- Carries a 180 g test weight inside a precision balance, lowers it onto two seats and moves clear.
- Datum: lead screw's axis, z 0 at the lower stop; x across, y rearward, in mm.
- Drive: M3 × 0.5 screw. Stroke 5: the weight settles after 3.
- Guides: two 6 mm steel sleeves at x ±14, y 0, standing from z 0 to a plate at z 18, which has a 9 × 4 mm window at x 25. Both ends serve as stops.
- Weight: axis along x at y −22, z 29 when raised. Its 10 mm journals begin at x ±18.5, beside 45° shoulders that widen inward to 14 mm.
- One light beam along y at x 25, z 24.25, in a 3.5 mm slot, must report both ends within the last millimetre.
- Room: cell at y −38, hood at y 10; ahead of y −12, lever arms from x ±24 outward, undersides at z 13.
- Load: 1.8 N plus soft foam.
- No grease near the cell. 4,000 a year.

One moulding does the work of nut, guide, cradle and sensor flag. Acetal runs dry on steel, so neither screw nor sleeves need grease. The nut is tapped and the guides are reamed after moulding.

The guide bosses are 13 mm high on 18 mm sleeves, which leaves exactly the 5 mm stroke. The weight hangs 22 mm in front of the screw. With 6.1 mm bores on 6 mm sleeves the lifter can tilt by 0.1 / 13, which lowers the weight by 22 × 0.1 / 13 = 0.17 mm, little beside the 2 mm of clearance.

Two cheeks carry the journals in 90° vees. Their inner faces stand close to the weight's shoulders and centre it. Above the vees the slots are 12.4 mm wide, so the seated journals have 1.2 mm free at each side.

The flag has a 2 mm eye. The beam passes through the eye from 0.7 mm before the upper stop, and over the flag's top from 0.7 mm before the lower one, so one sensor reports both ends.

The part in CadQuery (millimetres):

```python
"""Lifter. Origin under the lead screw. Two vee cheeks carry the weight.
The home sensor sees through the flag's eye 0.7 before the upper stop, and over its top 0.7 before the lower one."""

import math
import cadquery as cq

BOSS_Z = 20
PIVOT_Z = 46
SENSOR_T = 6.5
WEIGHT_Y = 28
WEIGHT_DROP = 3
WEIGHT_L = 33
JOURNAL_D = 10
SHOULDER = 2
WEIGHT_Z = PIVOT_Z + WEIGHT_DROP
LIFT = 5
LIFT_Y = 50
GUIDE_X = 14
SLEEVE_L = 18
FLAG_X = 25
PLATE_T = 3
PLATE_Z = BOSS_Z + SLEEVE_L


def tan(degrees):
    return math.tan(math.radians(degrees))


def peg(d, h, place, draft=1):
    """A drafted boss, d across at its tip, which lies at the place given; it widens over h, downwards."""
    root = d / 2 + h * tan(draft)
    x, y, z = place
    return cq.Workplane(obj=cq.Solid.makeCone(root, d / 2, h, cq.Vector(x, y, z - h)))


VEE = JOURNAL_D / math.sqrt(2)  # from the weight's axis down to the root of a square vee
LIFTER_Z, LIFTER_T, NUT_H, GUIDE_BORE = BOSS_Z + LIFT, 2.5, 8, 6.1
FLAG_EYE, EYE_D = PLATE_Z + PLATE_T + SENSOR_T / 2 - 0.3 - LIFTER_Z, 2

weight_y, root, cheek_x, slot = WEIGHT_Y - LIFT_Y, WEIGHT_Z - VEE - LIFTER_Z, WEIGHT_L / 2 + SHOULDER + 1.5, JOURNAL_D / 2 + 1.2
side_x = cheek_x + 3

# Plate, with a tab for the flag
outline = (
    cq.Sketch()
    .polygon([
        (-side_x, -33), (side_x, -33), (side_x, -5), (FLAG_X + 5, -5),
        (FLAG_X + 5, 5), (side_x, 5), (side_x, 8), (-side_x, 8), (-side_x, -33),
    ])
    .vertices("<X or >X or <Y or >Y")
    .fillet(2)
)
lifter = cq.Workplane("XY").placeSketch(outline).extrude(LIFTER_T, taper=1)

# Cheeks and their vees
cheeks = (
    cq.Workplane("XY", origin=(0, 0, LIFTER_T))
    .pushPoints([(-cheek_x, weight_y), (cheek_x, weight_y)])
    .rect(3.2, 20)
    .extrude(root + VEE + 3 - LIFTER_T, taper=0.7)
)
vee = (
    cq.Workplane("YZ", origin=(0, weight_y, root))
    .polyline([(0, 0), (slot, slot), (slot + 0.2, 12), (-slot - 0.2, 12), (-slot, slot)])
    .close()
    .extrude(200, both=True)
)
lifter = lifter.union(cheeks).cut(vee)

# Flag
flag = (
    cq.Workplane("XY", origin=(FLAG_X, 0, LIFTER_T))
    .rect(7, 2.2)
    .extrude(FLAG_EYE + LIFT - 0.4 - LIFTER_T, taper=0.7)
)
eye = cq.Workplane("XZ", origin=(FLAG_X, 0, FLAG_EYE)).circle(EYE_D / 2).extrude(5, both=True)
lifter = lifter.union(flag).cut(eye)

# Nut boss
lifter = lifter.union(peg(7, NUT_H - LIFTER_T, (0, 0, NUT_H)))
lifter = lifter.cut(cq.Workplane("XY").circle(1.5).extrude(NUT_H))

# Guide sleeves
for x in (-GUIDE_X, GUIDE_X):
    lifter = lifter.union(peg(10.4, SLEEVE_L - LIFT - LIFTER_T, (x, 0, SLEEVE_L - LIFT)))
guide_bores = (
    cq.Workplane("XY")
    .pushPoints([(-GUIDE_X, 0), (GUIDE_X, 0)])
    .circle(GUIDE_BORE / 2)
    .extrude(SLEEVE_L)
)
lifter = lifter.cut(guide_bores)

result = lifter
```
